Design the end piece of an oil can's spout, the part that is put to the oil hole.

- The spout's end is a thin steel tube, 3.8 mm outside and 2.8 mm inside. It widens to 4.06 mm outside at 4 mm back from the end.
- The point must enter a 3 mm oil hole.
- A full press sends 0.76 ml through it. Done in a quarter of a second, that should leave as a jet. The pump can spare 1.5 bar in all, and the oil may be as thick as 100 mPa·s.
- With the outlet blocked, the pressure reaches about 9 bar and must not push the piece off.
- The end gets knocked against machine parts and must not rust shut in a damp shop.
- 50,000 are needed each year.

Brass C360 doesn't rust and turns quickly on an automatic lathe, so the piece is made from bar: cone and jet first, then the socket from behind.

The socket is 4.2 mm across and 4 mm deep. The tube enters the full 4 mm, with 0.07 mm of gap at the mouth and 0.2 mm at the end for soft solder. At 9 bar the push is about 0.9 × π/4 × 4.2² = 12 N, little for some 50 mm² of solder.

The jet is 1.2 mm across and 4.6 mm long. A quick press leaves it at about 2.7 m/s and costs some 0.3 bar with the thickest oil. At 0.8 mm it would take 1.4 bar, nearly all there is.

Outside, the body is 5.2 mm, with 0.5 mm of wall round the socket. Over the last 4.5 mm it tapers to a 1.7 mm point, which goes more than 1.5 mm into a 3 mm hole. The whole is 9.5 mm long.

The model, in OpenSCAD:

```openscad
// Nozzle.

$fn = 96;

nozzle_d = 5.2;
nozzle_l = 9.5;
nozzle_cone = 4.5;
nozzle_point = 1.7;
socket_d = 4.2;
socket_l = 4;
jet_d = 1.2;
drill_slope = tan(31);

// A solid about z from its [diameter, z] corners.
module turned(points) {
    rotate_extrude()
        polygon([for (p = points) [p[0] / 2, p[1]]]);
}

turned([
    [socket_d, 0],
    [nozzle_d, 0],
    [nozzle_d, nozzle_l - nozzle_cone],
    [nozzle_point, nozzle_l],
    [jet_d, nozzle_l],
    [jet_d, socket_l + (socket_d - jet_d) / 2 * drill_slope],
    [socket_d, socket_l]
]);
```
